A wet hand holds this part while cranking a kitchen strainer at about 60 turns a minute, pushing with up to 40 N. It has to spin freely on the end of the crank.

Starting from the shoulder where the crank's hexagon bar ends, there is a round steel journal, 7.8 mm tapering to 7.0 mm over 44 mm. Then comes a pin of 5.8 mm, 6 mm long. After that, a washer 9 mm across and 0.8 mm thick is held by a peened head 6.5 mm across and 1.2 mm high. The washer is what keeps this part on, and neither it nor the head should touch the palm. The washer goes on after this part, from the outer end. 20,000 a year, at low cost.

Polypropylene runs on steel without oil at this speed and costs little to mould. The grip is 80 mm long, a hand's width, and swells from 19.5 to 24.5 mm toward the outer end. Fourteen flutes, 1.1 mm deep, help a wet hand. They run out at the narrow end, so the cavity draws off that way.

A solid grip would sink as it cools, so it is cored from both ends with 13 mm holes, and the two mould pins meet at a web 5 mm thick. The web turns on the crank's pin in a 6.1 mm hole, with half a millimetre to the journal's shoulder and as much to the washer. That is its only end stop. Between grip and hexagon it leaves 1 mm with the web midway, and still 0.5 mm with the grip pushed fully in.

Four ribs in the inner hole taper with the journal, 0.15 mm clear of it all round, and steady the grip against tilting. The washer and peened head lie about 30 mm down the outer hole, away from the palm.

The part in FreeCAD (millimetres):

```python
"""Grip. z = 0 is its narrow end, 1 mm out from the shoulder where the hexagon ends; +z runs toward the outer end."""

import FreeCAD as App
import Part
from FreeCAD import Vector
from math import atan, degrees, radians, tan

MOULD_DRAFT = 0.5
JOURNAL_D, JOURNAL_L, PIN_D, PIN_L = 7.8, 44, 5.8, 6  # the journal tapers with the grip's ribs
GRIP_L, GRIP_D0, GRIP_D1, GRIP_NOSE, GRIP_GAP = 80, 19.5, 24.5, 5, 1
GRIP_HOLE = 13
GRIP_WEB, GRIP_RIBS, GRIP_RIB_W, GRIP_PLAY = 5, 4, 1.8, 0.3
FLUTES, FLUTE_D, FLUTE_DEPTH, FLUTE_L = 14, 3.4, 1.1, 70

ORIGIN, Y_AXIS, Z_AXIS = Vector(0, 0, 0), Vector(0, 1, 0), Vector(0, 0, 1)


def slope(angle):
    return tan(radians(angle))


WEB_Z = JOURNAL_L + (PIN_L - GRIP_WEB) / 2 - GRIP_GAP

shoulder, hole, bore, web = GRIP_L - GRIP_NOSE, GRIP_HOLE / 2, (PIN_D + GRIP_PLAY) / 2, WEB_Z + GRIP_WEB
# the web runs on the crank's pin, between its shoulder and the washer
hollow = [(hole, GRIP_L), (hole - (GRIP_L - web) * slope(MOULD_DRAFT), web), (bore + 0.1, web), (bore, WEB_Z), (0, WEB_Z)]

flute = Part.makeCylinder(FLUTE_D / 2, FLUTE_L + FLUTE_D, Vector(0, 0, -FLUTE_D))
flute_end = max(flute.Edges, key=lambda e: e.CenterOfMass.z)
flute = flute.makeFillet(FLUTE_D / 2 - 0.1, [flute_end])
flute = flute.rotated(ORIGIN, Y_AXIS, degrees(atan((GRIP_D1 - GRIP_D0) / 2 / shoulder)))

section = [(0, 0), (GRIP_D0 / 2, 0), (GRIP_D1 / 2, shoulder), (hole + 1, GRIP_L), *hollow, (0, 0)]
profile = Part.Face(Part.makePolygon([Vector(x, 0, z) for x, z in section]))
grip = profile.revolve(ORIGIN, Z_AXIS, 360)
grip = grip.makeFillet(1.5, [e for e in grip.Edges if e.BoundBox.ZMax < 0.01])


# ribs steady it on the journal
def ribbed(z):
    """The hollow between the ribs at height z."""
    draft = z * slope(MOULD_DRAFT)
    width = GRIP_RIB_W + 2 * draft
    rib = Part.makeBox(hole, width, 1, Vector((JOURNAL_D + GRIP_PLAY) / 2 - draft, -width / 2, z))
    slab = Part.makeCylinder(hole - draft, 1, Vector(0, 0, z))
    slab = slab.cut([rib.rotated(ORIGIN, Z_AXIS, i * 360 / GRIP_RIBS) for i in range(GRIP_RIBS)])
    upright = [e for e in slab.Edges if abs(e.tangentAt(e.FirstParameter).z) > 0.5]
    slab = slab.makeFillet(0.6, upright)
    return min(slab.Faces, key=lambda f: f.CenterOfMass.z).OuterWire


socket = Part.makeLoft([ribbed(0), ribbed(WEB_Z)], True, True)
flute = flute.translated(Vector((GRIP_D0 + FLUTE_D) / 2 - FLUTE_DEPTH, 0, 0))
flutes = [flute.rotated(ORIGIN, Z_AXIS, i * 360 / FLUTES) for i in range(FLUTES)]

result = grip.cut(socket).cut(flutes)
Part.show(result)
```
